- Keeps snow off the batteries that hang under a rover's rear deck.
- Lies between two lengthwise deck rails above and the battery box's flanges below. Rails: 40 mm wide, centre lines 660 mm apart.
- Four M8 screws clamp flange and lid to the rails, 70 mm ahead of and behind the box's middle. The box is 218 mm long.
- Insulated battery leads run as close as 6 mm below the lid; the terminals lie over 70 mm below it.
- Load: 100 mm of packed snow, 400 N/m².
- 2 a year; coated against meltwater.

Can a plain sheet span the 620 mm between the rails without touching the leads? With 2 mm of 5052-H32, snow and own weight make 453 N/m². Clamped at both rails, the sheet sags by about 3.7 mm, within the 6 mm available. If the clamps give, it touches flexible leads but no terminal. So it needs no folds or ribs.

Staying flat also suits the joint, since the lid is simply sandwiched between rail and flange. The box's weight goes from the flanges through the screws to the rails and does not load the lid.

The sheet is 218 x 700 mm, out to the rails' outer faces, with 3 mm corners and four 9 mm holes. It is cut by laser and powder coated.

CAD program (CadQuery, mm):

```python
"""Battery box lid."""

import cadquery as cq

CLEAR = {3: 3.4, 4: 4.5, 5: 5.5, 6: 6.6, 8: 9, 10: 11, 12: 13.5}
PROFILE = 40
HALF = PROFILE / 2
RAIL_Y = 330
RAIL_ENDS = {"front": (-35, 850), "rear": (-1188, 12)}
RAIL_OUT = RAIL_Y + HALF
CASE_T = 2
BOX_XS = (RAIL_ENDS["rear"][0], -970)
BOX_HALF = (BOX_XS[1] - BOX_XS[0]) / 2
BOX_BOLT_X = 70

lid = (
    cq.Workplane("XY")
    .box(2 * BOX_HALF, 2 * RAIL_OUT, CASE_T, centered=(True, True, False))
    .edges("|Z")
    .fillet(3)
    .faces(">Z")
    .workplane(origin=(0, 0, CASE_T))
    .rarray(2 * BOX_BOLT_X, 2 * RAIL_Y, 2, 2)
    .hole(CLEAR[8])
)

result = lid
```
